Two of these springs, 40 a year, connect the ends of a removable lithium-ion cell to the supply of an indoor walking robot and carry 4.5 A at peak. Measured from the centre of an M2 screw, on a 4 mm brass spacer flush with a plastic seat, the cell's axis is 12.8 mm up and its end face 10.4 to 11.25 mm out, depending on the cell; the seat lies in a groove 6.3 mm wide that starts 3.8 mm behind the screw, falls 1 mm lower from 2.6 mm beyond it, and ends at a wall 12.3 mm out and 11.5 mm high. The cell is pushed in from above by hand, and each end needs about 5 N of contact force with a 65 mm cell.

Current and spring force come from one strip of phosphor bronze, 6 × 0.5 mm, laser-cut, bent and nickel-plated. It fits the groove with 0.3 mm to spare, so the groove stops it turning on its single screw.

The foot runs 10.4 mm beyond the screw, and the leaf rises to a crown 12 mm up. Since the floor falls away, foot and leaf spring together: 1 / (12³ / 20,600 + 12² × 9 / 6,900) = about 3.7 N/mm. A 65 mm cell pushes each crown back 1.3 mm from its free position, for 4.8 N. The shape here is the free one: the root is bent to 102° and the crown to 50°, so the leaf leans 12° toward the cell, which presses it back to about 5°. With the root bent to only 95°, the leaf would just touch a 65 mm cell, with no force.

Above the crown a 3.8 mm lip flares outward, 38° from upright when free, and about 45° with the cell in, when it reaches over the top of the wall. It guides the cell in from above. Its corners are rounded to R1.5, and the bends have a 1 mm inside radius.

The model, in CadQuery:

```python
"""Cell contact. Foot, leaf and lead-in lip of one strip, with the origin under its screw hole"""

import math
import cadquery as cq

M2_HOLE = 2.2
DECK = 18.5
CELL_L = 65
CELL_Z = 30.3
CONTACT_W, CONTACT_T, CONTACT_R = 6, 0.5, 1
CONTACT_LEAN, CONTACT_FLARE, CONTACT_LIP, CONTACT_LIP_R = 5, 45, 3.8, 1.5  # lean and flare with the cell in
CONTACT_FREE = 7  # degrees that the leaf leans in further without the cell: 1.3 mm at the crown, for 4.8 N
CROWN_Z = CELL_Z - 0.8
GROOVE_DEPTH = 1
GROOVE_Z = DECK - GROOVE_DEPTH
CONTACT_SCREW_Y, CONTACT_HEEL = 22, 3.5


def sin(degrees):
    return math.sin(math.radians(degrees))


def cos(degrees):
    return math.cos(math.radians(degrees))


CONTACT_MID_R = CONTACT_R + CONTACT_T / 2
CONTACT_BENDS = (90 + CONTACT_LEAN + CONTACT_FREE, CONTACT_LEAN + CONTACT_FLARE)  # root, crown; the strip is drawn free
# The straight lengths of leaf and foot are set with the cell in, where the crown bears on its pole
CONTACT_LEAF = (CROWN_Z - GROOVE_Z - CONTACT_T / 2 - CONTACT_MID_R * (1 + 2 * sin(CONTACT_LEAN))) / cos(CONTACT_LEAN)
CONTACT_FOOT = CELL_L / 2 + CONTACT_T / 2 + CONTACT_MID_R * (1 - 2 * cos(CONTACT_LEAN)) + CONTACT_LEAF * sin(CONTACT_LEAN) - CONTACT_SCREW_Y


def bend(radius, start, end):
    """Step from end to end of an arc that turns from one heading to another"""
    r = math.copysign(radius, end - start)
    return r * (sin(end) - sin(start)), r * (cos(start) - cos(end))


root, crown = CONTACT_BENDS
lip = root - crown
outer_r = CONTACT_R + CONTACT_T

contact = (
    cq.Workplane("YZ")
    # Underside of the foot, out to the tip of the lip
    .moveTo(-CONTACT_HEEL, 0)
    .lineTo(CONTACT_FOOT, 0)
    .tangentArcPoint(bend(outer_r, 0, root))
    .polarLine(CONTACT_LEAF, root)
    .tangentArcPoint(bend(CONTACT_R, root, lip))
    .polarLine(CONTACT_LIP, lip)
    # Across the tip and back along the other side
    .polarLine(CONTACT_T, lip + 90)
    .polarLine(CONTACT_LIP, lip + 180)
    .tangentArcPoint(bend(outer_r, lip + 180, root + 180))
    .polarLine(CONTACT_LEAF, root + 180)
    .tangentArcPoint(bend(CONTACT_R, root + 180, 180))
    .lineTo(-CONTACT_HEEL, CONTACT_T)
    .close()
    .extrude(CONTACT_W / 2, both=True)
)
contact = contact.faces(">Z").edges("not |X").fillet(CONTACT_LIP_R)
contact = contact.cut(cq.Workplane("XY").circle(M2_HOLE / 2).extrude(CONTACT_T))

result = contact
```
